This pin carries one side of a grab's jaw. Starting at the outer face of the frame, it passes a 15 mm plate with a 60 mm hole, an 84 mm gap and another 15 mm plate with a 50 mm hole. In the gap it runs in two bronze bushes, 60 mm in bore and 30 mm long, centred 35.5 and 78.5 mm from the outer face. They load it with 135 kN in all and drag on it with up to 500 N m, but it must not turn in the plates. A 10 mm washer, held still by the frame, can take that drag behind the second plate. It must come out in the field despite grit. We use 240 a year.

Half the load acts 28 mm from the middle of each plate: 67.5 kN × 28 mm = 1.9 kN m, or 90 MPa in a 60 mm pin. Strength is ample; wear decides the material. It is 42CrMo4, turned, with its journals induction-hardened and ground to 59.9 mm, for 0.1 mm of running play.

Behind the gap it steps down to 49.9 mm for the smaller hole, where bending has fallen to about 40 MPa. Next come two flats, 36 mm apart and 8 mm long, which pass the bushes' drag to the washer. An M30 × 1.5 thread takes a castle nut, with a 6.3 mm hole for its split pin. The nut only retains the pin and needs no preload. The 80 mm head stops the pin at the outer plate.

CAD program (FreeCAD, mm):

```python
"""Main pin. The flats next to its thread key it to the 10 mm washer, which the frame holds still. The nut only retains it, and is backed off to the next slot."""

import FreeCAD as App
import Part
from FreeCAD import Vector

PLATE = 15                          # each of the two plates
CHEEK_Y = 301                       # outer face of the outer plate, from the grab's middle
WALL_Y = 187                        # inner face of the second plate, from the grab's middle
MAIN_D, LINK_D = 60, 50
RUNNING_PLAY = 0.1
PIN_FLOAT = 1                       # the flats begin so far behind the second plate
LEAD_IN = 1
HEAD_T = 10
MAIN_HEAD = (80, 65)
MAIN_END = dict(d=30, hole=6.3, hole_at=14.3, tail=25)
RELIEF_STEP, RELIEF_L, RELIEF_AT = 2.4, 4, 3    # thread relief: under the thread's diameter, length, and how far it reaches into a pin's nut
KEY_AF = 36
KEY_L = 8
MAIN_WASHER_T = 10
WALL_OUT = WALL_Y + PLATE


def half_section(points):
    """A turned piece's section from (diameter, z) points."""
    corners = [Vector(d / 2, 0, z) for d, z in points]
    return Part.Face(Part.makePolygon(corners + corners[:1]))


def groove(surface_d, floor_d, start, width):
    return [(surface_d, start), (floor_d, start), (floor_d, start + width), (surface_d, start + width)]


KEY_AT = CHEEK_Y - WALL_Y + PIN_FLOAT                           # from a main pin's head to its inner flats
MAIN_STEPS = [(MAIN_D - RUNNING_PLAY, CHEEK_Y - WALL_OUT), (LINK_D - RUNNING_PLAY, KEY_AT + KEY_L)]     # diameter, depth of its end
MAIN_GRIP = KEY_AT + MAIN_WASHER_T                              # from the head's seat to the nut's face


def pin_profile(head_d, steps, grip, nut):
    """From the threaded end up to the head, whose seat is z = 0."""
    c, shoulder, end = LEAD_IN, -steps[-1][1], -grip - nut["tail"]
    thread_d = nut["d"]
    points = [(0, end), (thread_d - 2 * c, end), (thread_d, end + c), *groove(thread_d, thread_d - RELIEF_STEP, -grip - RELIEF_AT, RELIEF_L), (thread_d, shoulder)]
    for (d, depth), top in reversed(list(zip(steps, [0] + [depth for _, depth in steps]))):
        points += [(d - 2 * c, -depth), (d, c - depth), (d, -top)]
    return points + [(head_d, 0), (head_d, HEAD_T - c), (head_d - 2 * c, HEAD_T), (0, HEAD_T)]


head = MAIN_HEAD
steps = MAIN_STEPS
grip = MAIN_GRIP
nut = MAIN_END

piece = half_section(pin_profile(head[0], steps, grip, nut)).revolve(Vector(0, 0, 0), Vector(0, 0, 1), 360)

cutters = []
for x in (head[1] / 2, -head[1] / 2 - head[0]):
    cutters.append(Part.makeBox(head[0], head[0], HEAD_T, Vector(x, -head[0] / 2, 0)))
for x in (KEY_AF / 2, -KEY_AF / 2 - LINK_D):
    cutters.append(Part.makeBox(LINK_D, LINK_D, KEY_L, Vector(x, -LINK_D / 2, -KEY_AT - KEY_L)))
cutters.append(Part.makeCylinder(nut["hole"] / 2, 2 * nut["d"], Vector(-nut["d"], 0, -grip - nut["hole_at"]), Vector(1, 0, 0)))

for cutter in cutters:
    piece = piece.cut(cutter)

result = piece
Part.show(result)
```
